Please design the side wall of a chain case that hangs on the outer end of an underwater screw head.

The case stands on a flat end plate, whose edge is rounded at 43 mm about the upper shaft and at 50 mm about the screw's shaft, 183.75 mm away, and lies nowhere inside the straight lines that join these arcs. Beside the screw it reaches further out, as it also closes the head's hood. A soft gasket, 2 mm thick when squeezed, lies between plate and wall and needs a little land outside the wall. Inside, an 08B chain on equal sprockets reaches 36.4 mm from each shaft, and its pins end 35.5 mm from the plate. A shoe presses the chain's lower run 6 mm inward, and the shoe's back stands 38.6 mm from the line between the shafts. A flat lid closes the wall's other edge.

The case holds grease, sits in sandy water and may scrape a concrete wall. It should stand out as little as possible. Quantity: 20 a year.

One strip of 2 mm stainless steel 316, rolled round both shafts, gives a smooth wall with a single seam. A pressed or cast case would need tooling that 20 a year don't repay.

The outer face runs at least 2 mm inside the plate's edge, at radii of 41 and 48 mm, which leaves the gasket its outer land. Inside, the smaller end has a radius of 39 mm and clears the chain by 2.6 mm. The lower side clears the shoe by 1.9 mm.

The strip is 35 mm wide. With the gasket's 2 mm the lid's inner face comes 37 mm from the plate, 1.5 mm beyond the chain's pins, which keeps the case shallow. The spring clip of the chain's joining link can stand 3.9 mm beyond the pins and would then foul the lid by 2.4 mm, so it must face the plate, where the pins end 18.5 mm away.

The blank is about 641 mm long. Its ends meet in the middle of a straight side with a 0.3 mm gap for the weld, away from both rolled ends, where fitting them would be harder.

CAD program (OpenSCAD, mm):

```openscad
// Case band.

$fn = 192;
eps = 0.01;

SKIN = 2;
SCREW_CHAIN_PITCH = 12.7;  // ISO 606 08B-1, in the greased case
SCREW_SPROCKET_TEETH = 15;
CASE_LINKS = 44;
SHOE_IN = 6;
SHOE_RAMP = 45;
CASE_CENTRES = (CASE_LINKS - SCREW_SPROCKET_TEETH) / 2 * SCREW_CHAIN_PITCH - pow(SHOE_IN, 2) / SHOE_RAMP / 2;
CASE_R = [41, 48];
CASE_DEPTH = 37;
SPONGE_SET = 2;
SEAM = 0.3;

CASE_SPREAD = asin((CASE_R[1] - CASE_R[0]) / CASE_CENTRES);
CASE_SIDE = CASE_CENTRES * cos(CASE_SPREAD);


function arc(centre, r, from, to, steps = $fn / 2) =
    [for (i = [0:steps]) let (a = from + (to - from) * i / steps) centre + r * [cos(a), sin(a)]];


// The outline round both sprockets, inset from the outside of the wall.
module around(inset = 0) {
    polygon(concat(
        arc([CASE_SIDE, CASE_R[1]], CASE_R[1] - inset, -90, 90 + 2 * CASE_SPREAD),
        arc([0, CASE_R[0]], CASE_R[0] - inset, 90 + 2 * CASE_SPREAD, 270)
    ));
}


// The chain case's wall, rolled round both sprockets; its seam lies in the middle of the lower side.
//
// It is drawn upside down: the upper side lies on z = 0 and the seam is on top. The gasket's edge is at y = 0, and the upper shaft at x = 0, z = 41.
module case_band() {
    depth = CASE_DEPTH - SPONGE_SET;
    translate([0, depth, 0])
        rotate([90, 0, 0])
            linear_extrude(depth)
                difference() {
                    around();
                    around(SKIN);
                    translate([0, CASE_R[0]])
                        rotate(2 * CASE_SPREAD)
                            translate([(CASE_SIDE - SEAM) / 2, CASE_R[0] - SKIN - eps])
                                square([SEAM, SKIN + 2 * eps]);
                }
}

case_band();
```
